For the gripper of a small drone we need a fixed axle on which a printed gear turns a quarter turn to and fro.

The axle stands in a printed floor, in a round recess of 5.1 mm, 1.2 mm deep. An M2 screw passes down through it into a nut below the floor. The gear is 4.2 mm thick with a 5.25 mm bore. It must run free of the floor and must not lift off. Two racks push it sideways with 58 N together.

Room is tight above. A slide's sleeve passes with its near side 3.95 mm from the axle's centre line. Only the screw's head may stand higher than 5.7 mm above the floor. Ten pieces a year, greased, outdoors in dry weather.

The gear is plastic, so the axle should be a smooth metal. Free-cutting brass turns cleanly and runs well against resin. A lathe makes ten from bar in one short session: turned, drilled and parted off, then faced on the flange.

The shank is 5 mm across and 6 mm long: 1.2 mm in the recess, 0.3 mm under the gear, 4.2 mm for the gear and 0.3 mm above it. The screw clamps the axle to the floor and never pinches the gear. On the bare shank the gear drops the 0.3 mm under it and rubs on the floor. A turned collar can't hold it up, because the gear goes on from the foot. So a loose steel shim ring, 5 mm in the bore, 10 mm outside and 0.3 mm thick (DIN 988), follows the gear onto the shank and lies between it and the floor. That leaves the gear 0.3 mm of play under the flange.

A flange, 7.5 mm across and 0.8 mm thick, keeps the gear down. Its radius of 3.75 mm passes inside the sleeve, and its top lies 5.6 mm above the floor.

The 58 N acts 2.4 mm above the floor. With the 2.4 mm screw hole taken out, the shank sees 139/11.6 = 12 MPa. A 0.3 mm chamfer at the foot guides it into its recess.

CAD program (FreeCAD, mm):

```python
"""Pinion axle, flange up. z = 0 is its foot, 1.2 mm below the top of the floor.

FRAME_Z, FLOOR and GEAR_Z are heights above the drone's deck and serve only to work out the length.
"""

import FreeCAD as App
import Part
from FreeCAD import Vector

CLEAR = {1.6: 1.9, 2: 2.4, 2.2: 2.6, 3: 3.4}
FRAME_Z = 31
FLOOR_T = 3.5
FLOOR = FRAME_Z + FLOOR_T
GEAR_Z, GEAR_T = FLOOR + 0.3, 4.2  # the gear runs on a loose shim ring, 0.3 thick
AXLE_D, AXLE_FLANGE_D, AXLE_FLANGE_T, AXLE_LEAD_IN = 5, 7.5, 0.8, 0.3
AXLE_SINK = 1.2
AXLE_L = AXLE_SINK + GEAR_Z - FLOOR + GEAR_T + 0.3

axle = Part.makeCylinder(AXLE_D / 2, AXLE_L)
foot = [e for e in axle.Edges if e.CenterOfMass.z < 0.01]
axle = axle.makeChamfer(AXLE_LEAD_IN, foot)
flange = Part.makeCylinder(AXLE_FLANGE_D / 2, AXLE_FLANGE_T, Vector(0, 0, AXLE_L))
axle = axle.fuse(flange).removeSplitter()
hole = Part.makeCylinder(CLEAR[2] / 2, AXLE_L + AXLE_FLANGE_T + 2, Vector(0, 0, -1))
axle = axle.cut(hole)

result = axle
Part.show(result)
```
